Under vacuum, a thin filter disc needs something rigid beneath it that still lets water through. Heights are from the disc's underside.

- Disc: 0.15 mm thick, wetted over the central 36 mm. A funnel presses on it outside that circle.
- Seal ring: 38 mm inside, 2.5 mm thick, lying between −2 and 0. It must grip this part.
- Housing: a bore of 38.9 mm from −2 downwards, 38.8 mm at the floor. The floor starts at −7.8 and falls inward at 5° to a central drain 19.6 mm across, at −8.6.
- Loads: 120 N spread over the top by a clogged disc at 1 bar, plus 40 N round the edge from the funnel.
- The part is pressed in and pushed out by hand for washing.
- Water; steam at 121 °C for 30 minutes.
- 20,000 a year.

The disc wants close support and the water wants open space, so the top carries rings of fine ridges: 0.25 mm wide, with 0.65 mm grooves between. That leaves 73% open, and the disc bends with only 0.1 × 0.65² / (2 × 0.15²) = 0.9 MPa.

Eight slots drain the grooves through a 1.2 mm deck. Eight spokes, coned to match the floor, carry it. The deck's longest reach from spoke to slot is 5.8 mm, which gives 3 × 0.1 × 5.8² / 1.2² = 7 MPa. Polypropylene bears that, and the steam.

The 38.5 mm rim stretches the seal ring by 1.3%. It is 4 mm deep, so its lower half is guided by the bore.

The plate is injection moulded. It parts at −3.5, below the seal ring, so no seam touches ring or disc. The gate sits on a flat 0.5 mm deep, which keeps its stub off the housing's wall.

CAD program (CadQuery, mm):

```python
"""Support plate."""

from math import radians, tan
import cadquery as cq

DRAFT, RIB_DRAFT = 1, 0.5
EDGE = 0.5
FINE_EDGE = 0.3
PLAY = 0.2  # a side, between moulded pieces
MOUTH_D = 22.4
TAPER = 0.1
PRESS = 0.05
TAKE_UP = 2  # the housing's outlet is a tapered spigot, which can seat this much deeper in the stem below it
BASE_H = 18.5
BASE_WALL, SUMP_Z, SUMP_SLOPE = 1.5, 9.2, 5  # the floor falls inward to the spigot
SEAT_DEPTH = 1.5
OPEN_D = 36
CORD = 2.5
SQUEEZE = 0.5
PLATE_D, PLATE_RIM_H, DECK_T = 38.5, 4, 1.2
GROOVES, CREST_W, RIDGE_H, RIDGE_FLANK = 20, 0.25, 0.5, 15  # fine ridges carry the membrane
SPOKES, SPOKE_W = 8, 1.2  # they stand on the base's floor
SLOT_W, SLOT_R, SLOT_DRAFT, CROSS_GROOVES = 1, 3.1, 3, 4  # a slot between each two spokes drains the grooves
GATE_FLAT = 0.5  # keeps the gate's stub inside the rim's circle, clear of the base's wall


def spread(length, angle):
    """How far a face at that angle leans out over a length."""
    return length * tan(radians(angle))


def socket_r(depth):
    """The taper's radius at a depth below the stem's mouth."""
    return (MOUTH_D - TAPER * depth) / 2


ROOT_R = socket_r(-TAKE_UP) + PRESS / 2
LAND_Z = BASE_H - SEAT_DEPTH  # the top of the support plate above the lower edge of the housing's skirt; the plate is drawn with its top at 0
LEDGE_Z = LAND_Z - (CORD - SQUEEZE)  # the O-ring lies here, on the base's inner wall
PLATE_R = PLATE_D / 2
FLAT_R, PLATE_PARTING_Z = PLATE_R - GATE_FLAT, EDGE - PLATE_RIM_H
SUMP_R = PLATE_R + PLAY - spread(LEDGE_Z - SUMP_Z, RIB_DRAFT)
DRAIN_R = ROOT_R - BASE_WALL


def sump_z(r):
    """The height of the base's floor under the support plate."""
    return SUMP_Z - spread(SUMP_R - r, SUMP_SLOPE)


open_r, deck_z, pitch = OPEN_D / 2, -RIDGE_H - DECK_T, OPEN_D / 2 / GROOVES
groove_w, spoke_r, slot_l = pitch - CREST_W, SUMP_R - EDGE, open_r - CREST_W / 2 - SLOT_R
rim = [(open_r + spread(PLATE_RIM_H, DRAFT), -PLATE_RIM_H), (PLATE_R + spread(PLATE_RIM_H, RIB_DRAFT), -PLATE_RIM_H)]

# Spokes, coned beneath to stand on the base's floor
bar = cq.Workplane("XY", origin=(0, 0, deck_z)).rect(2 * PLATE_D, SPOKE_W).extrude(-LAND_Z, taper=RIB_DRAFT)
spokes = bar
for i in range(1, SPOKES // 2):
    spokes = spokes.union(bar.rotate((0, 0, 0), (0, 0, 1), i * 360 / SPOKES))
envelope = (
    cq.Workplane("XZ")
    .polyline([
        (0, 0),
        (0, sump_z(DRAIN_R) - LAND_Z),
        (DRAIN_R, sump_z(DRAIN_R) - LAND_Z),
        (spoke_r, sump_z(spoke_r) - LAND_Z),
        (spoke_r + spread(LAND_Z - SUMP_Z, DRAFT), 0),
    ])
    .close()
    .revolve(360, (0, 0, 0), (0, 1, 0))
)
spokes = spokes.intersect(envelope)

# Deck and rim, with rings of grooves between the ridges
deck = (
    cq.Workplane("XZ")
    .polyline([(0, 0), (0, deck_z), (open_r, deck_z), *rim, (PLATE_R, 0)])
    .close()
    .revolve(360, (0, 0, 0), (0, 1, 0))
    .faces("<Z").edges().fillet(EDGE)
    .faces(">Z").edges().fillet(FINE_EDGE)
)
flank = spread(RIDGE_H, RIDGE_FLANK)
rings = cq.Workplane("XZ")
for ring in range(GROOVES):
    r = (ring + 1) * pitch
    rings = rings.polyline([
        (r - groove_w, 0),
        (r - groove_w + flank, -RIDGE_H),
        (r - flank, -RIDGE_H),
        (r, 0),
    ]).close()
rings = rings.revolve(360, (0, 0, 0), (0, 1, 0))
plate = deck.cut(rings).union(spokes)

# Slots up through the deck; the ridges bridge them
slots = (
    cq.Workplane("XY", origin=(0, 0, deck_z))
    .polarArray(SLOT_R, 180 / SPOKES, 360, SPOKES)
    .rect(slot_l, SLOT_W, centered=(False, True))
    .extrude(DECK_T, taper=SLOT_DRAFT)
)
plate = plate.cut(slots)

# Cross grooves lead from the innermost rings to the slots
cross_groove = (
    cq.Workplane("XY", origin=(pitch / 3, 0, 0))
    .rect(SLOT_R, groove_w, centered=(False, True))
    .extrude(-RIDGE_H, taper=RIDGE_FLANK)
)
for i in range(CROSS_GROOVES):
    plate = plate.cut(cross_groove.rotate((0, 0, 0), (0, 0, 1), 180 / SPOKES + i * 360 / CROSS_GROOVES))

# Gate flat on the rim, at the end of a spoke
flat_top_r = FLAT_R - spread(LAND_Z, RIB_DRAFT)
gate_flat = (
    cq.Workplane("XZ")
    .polyline([
        (FLAT_R, PLATE_PARTING_Z),
        (flat_top_r, PLATE_PARTING_Z + LAND_Z),
        (FLAT_R + PLATE_R, PLATE_PARTING_Z + LAND_Z),
        (FLAT_R + PLATE_R, PLATE_PARTING_Z - LAND_Z),
        (flat_top_r, PLATE_PARTING_Z - LAND_Z),
    ])
    .close()
    .extrude(PLATE_R / 2, both=True)
)
plate = plate.cut(gate_flat)

result = plate
```
